Where the arms of a scissor lift cross, something has to tie the left and right inner arms together and keep them parallel. Their inner faces are 176 mm apart. Each arm is 10 mm thick and has an 8 mm hole, and from its outer side a steel pivot sleeve enters that hole by 6.5 mm. An M5 screw through the sleeve reaches 11.3 mm past the arm's inner face, and pulls everything together.

The outer arms turn on those sleeves. Under proof load each pushes with 1,015 N, 15.5 mm outward of the inner arm's middle, which tries to bend the tie. The lift's drive screw passes below; at the lowest position its top is 19.5 mm under the tie's axis. One is needed a year, for outdoor use.

A round rod with a shoulder at each end does it: 10 mm across, 176 mm between shoulders, with 3 mm pilots that fit the arms' holes. Pilot and sleeve together fill 9.5 of the arm's 10 mm, so the screw clamps the arm between shoulders and the two never meet inside.

Each side bends the rod with 1,015 N × 15.5 mm = 15.7 N m. In the 10 mm rod, less its M5 thread, that is 170 MPa. If the clamping ever slackened, the 8 mm pilot with its M5 thread would carry it alone at about 370 MPa. That is over the yield of 6061 and below the 503 MPa of 7075-T6, so I take 7075.

It starts as drawn bar, so only the pilots are turned and the ends tapped. The threads are 18 mm deep from the pilot's end, for 11.3 + 3 = 14.3 mm of screw. A radius of 5 mm leaves 14.5 mm above the drive screw.

The model, in FreeCAD:

```python
"""Centre rod."""

import math
import FreeCAD as App
import Part
from FreeCAD import Vector

PITCH = {2: 0.4, 3: 0.5, 4: 0.7, 5: 0.8, 6: 1.0, 8: 1.25}
LEAD_IN = 0.4
SLIP = 0.03
BAR_T = 10
INNER_Y = 93
PIN_D = 8
ROD_D, ROD_HALF = 10, INNER_Y - BAR_T / 2
ROD_SPIGOT, ROD_THREAD = 3, 18
SIDES = (-1, 1)


def facing(point, way):
    """A place whose z axis points that way."""
    return App.Placement(Vector(*point), App.Rotation(Vector(0, 0, 1), Vector(*way)))


def turned(*profile):
    """A solid of revolution about z through (radius, z) corners."""
    points = [Vector(r, 0, z) for r, z in profile]
    face = Part.Face(Part.makePolygon(points + points[:1]))
    return face.revolve(Vector(0, 0, 0), Vector(0, 0, 1), 360)


def core(d):
    """Tap drill of a metric thread."""
    return round(d - PITCH[d], 2)


def drilled_depth(d, thread):
    """How deep the tap drill goes under a blind thread."""
    return thread + math.ceil(3 * PITCH[d])


def point_of(d):
    """Height of a 118 degree drill point."""
    return d / 2 / math.tan(math.radians(59))


def tapped(d, thread, depth=None):
    """The room of a blind tapped hole, from the origin down."""
    r, deep = core(d) / 2, depth or drilled_depth(d, thread)
    return turned((0, 0), (d / 2, 0), (d / 2, -thread), (r, -thread), (r, -deep), (0, -deep - point_of(2 * r)))


def both_ends(half):
    """A profile that is the same at both ends, from its +z half."""
    return [(r, -z) for r, z in reversed(half)] + list(half)


ROD_END = ROD_HALF + ROD_SPIGOT
ROD_PROFILE = [(ROD_D / 2, ROD_HALF), ((PIN_D - SLIP) / 2, ROD_HALF), ((PIN_D - SLIP) / 2, ROD_END - LEAD_IN), ((PIN_D - SLIP) / 2 - LEAD_IN, ROD_END)]

part = turned(*both_ends(ROD_PROFILE + [(0, ROD_END)]))
for s in SIDES:
    place = facing((0, 0, s * ROD_END), (0, 0, s))
    part = part.cut(tapped(5, ROD_THREAD).transformed(place.toMatrix()))

result = part
Part.show(result)
```
